Four of these posts hold the top plate of a small racing quadcopter 28 mm above its deck, so 1,200 are needed a year. An M3 screw enters each post 5.5 mm deep from below and another 4 mm deep from above. Printed housings slide down over the posts on sleeves 8.5 mm in outside diameter; their bores will be made up to 0.3 mm larger than the post, and they need walls of at least 1.5 mm. In an upside-down crash a post sees about 60 N, in any direction. Weight counts, and the posts are in plain view.

The sleeve settles the diameter. A 5 mm post means a bore of up to 5.3 mm and a 1.6 mm wall; a 6 mm post would leave only 1.1 mm.

With both ends held, 60 N across the post bends it with 60 x 28 / 2 = 840 N mm. At the threaded ends the section has about 10.7 mm³, so the stress is 79 MPa. Aluminium 6061-T6 yields at about 240 MPa, and the post weighs only about 1.1 g.

It is turned from 5 mm bar, so the outside needs no cut. A 2.5 mm hole runs right through at the tapping size, and M3 threads go in 7 mm from each end, 1.5 mm deeper than the longer screw reaches. Chamfers of 0.3 mm help the sleeves on, and black anodising finishes it.

The model, in OpenSCAD:

```openscad
// Standoff.

$fn = 96;
eps = 0.01;

M3 = 3;
STANDOFF_H = 28;
STANDOFF_D = 5;
STANDOFF_THREAD = 7;
STANDOFF_CHAMFER = 0.3;

module chamfered_cylinder(d, h, c) {
    rotate_extrude()
        polygon([
            [0, 0],
            [d / 2 - c, 0],
            [d / 2, c],
            [d / 2, h - c],
            [d / 2 - c, h],
            [0, h]
        ]);
}

module standoff() {
    difference() {
        chamfered_cylinder(STANDOFF_D, STANDOFF_H, STANDOFF_CHAMFER);

        // drilled through at the tapping size
        translate([0, 0, -eps])
            cylinder(d = M3 - 0.5, h = STANDOFF_H + 2 * eps);

        for (z = [-eps, STANDOFF_H - STANDOFF_THREAD])
            translate([0, 0, z])
                cylinder(d = M3, h = STANDOFF_THREAD + eps);
    }
}

standoff();
```
